A drone's battery pack is switched on and off by thumb, often with gloves, through a 15.4 mm round hole in its 1.8 mm thick plastic end face, and this part passes the push to a small switch inside while it keeps dust out. The switch's top lies on the hole's axis, 3.6 mm behind the face's inner side, and must not be touched at rest; another part behind the face begins 12 mm from that axis. Outdoor use in dry weather, six packs an aircraft, 1,500 pieces a year.

Push, return and dust seal can all come from one piece if it is rubber. EPDM stands sun and weather, and a simple press mould, parted at the face of the flange, makes it.

The key is 13 mm across, wide enough for a gloved thumb, and ends flush with the outside of the pack, so it isn't pressed by accident against a flat surface. A flange of 19 mm, 1 mm thick, lies behind the face and is glued there; it reaches 9.5 mm from the axis, clear of the neighbour at 12.

Between key and flange runs a sloping web 0.6 to 0.7 mm thick. It bends when the key goes in, brings it back, and closes the hole. Under the key a stem of 4 mm, slightly tapered for the mould, ends 3.15 mm behind the face. That leaves 0.45 mm to the switch, so tolerances don't hold it down.

The model, in CadQuery:

```python
"""Pack button. A rubber key on a thin web; its flange lies behind the cap's face, its stem over the switch."""

import cadquery as cq

BOARD = 1.6
HEAD_DEEP = 26
HEAD_WALL = 1.8
BUTTON_D = 13
BUTTON_HOLE, BUTTON_FLANGE = 15.4, 19
PACK_BOARD_X = 14

SWITCH_HIGH, SWITCH_GAP = 5, 0.45
HEAD_FACE = HEAD_DEEP - HEAD_WALL

key, web, flange = BUTTON_D / 2, BUTTON_HOLE / 2, BUTTON_FLANGE / 2
tip = PACK_BOARD_X + BOARD + SWITCH_HIGH + SWITCH_GAP - HEAD_FACE
key_pad = (
    cq.Workplane("XZ")
    .polyline([(0, tip), (1.8, tip), (2, 0), (key - 0.2, 0), (web - 0.1, -1), (flange, -1), (flange, 0), (web - 0.2, 0),
               (key, 0.6), (key, HEAD_WALL - 0.3), (key - 0.3, HEAD_WALL), (0, HEAD_WALL)])
    .close()
    .revolve(360, (0, 0, 0), (0, 1, 0))
)

result = key_pad
```
